A carton gripper has two jaws. Each is an upright plate, 400 mm wide, 285 mm deep and 8 mm thick, hanging from a horizontal bar. Pressed from inside, it bends outward, and we want two stiffeners on the outer face of each jaw to prevent that: 2,400 a year.

Use the corner between the bar's underside and the plate's outer face as the datum. The bar reaches 64 mm outward from it. M8 screw heads, 13 mm across, sit under the bar 180 mm to either side of the middle, so the stiffeners belong outside them, at the plate's edges.

The jaws close with 990 N. At worst the whole force acts 269 mm below the bar. Plate and bar are of weldable aluminium. Jaws pass close to stacked cartons, so nothing should project more than it must.

Alone, the 8 mm plate would bend by 990 × 269³ / (3 × 70,000 × 17,067) = 5.4 mm at the load, enough to let a carton slip.

The stiffener is a tapered flat web, laser-cut from 6061-T6 to match the parts it is welded to. It is 64 mm deep under the bar, all that the bar covers, and 10 mm at the foot, because the moment dies away downward. It stops 280 mm below the bar, 5 mm above the plate's lower edge, and that outer corner is rounded to 3 mm so that it won't tear a carton.

At 8 mm it is as thick as the plate, so both take the same weld. Each web carries half the force. Taken without the plate's help, it sees 24 MPa at the root and at most about 40 MPa some 200 mm down. That leaves margin for aluminium softened by welding. Set flush with the plate's edges, it clears the screw heads by 5.5 mm.

The model, in CadQuery:

```python
"""Jaw gusset."""

import cadquery as cq

JAW_DROP = 285
JAW_THICK = 8
JAW_BAR = 72

result = (
    cq.Workplane("XY")
    .polyline([(0, 5 - JAW_DROP), (10, 5 - JAW_DROP), (JAW_BAR - JAW_THICK, 0), (0, 0)])
    .close()
    .extrude(JAW_THICK)
    .edges("|Z")
    .edges(cq.selectors.NearestToPointSelector((10, 5 - JAW_DROP, JAW_THICK / 2)))
    .fillet(3)
)
```
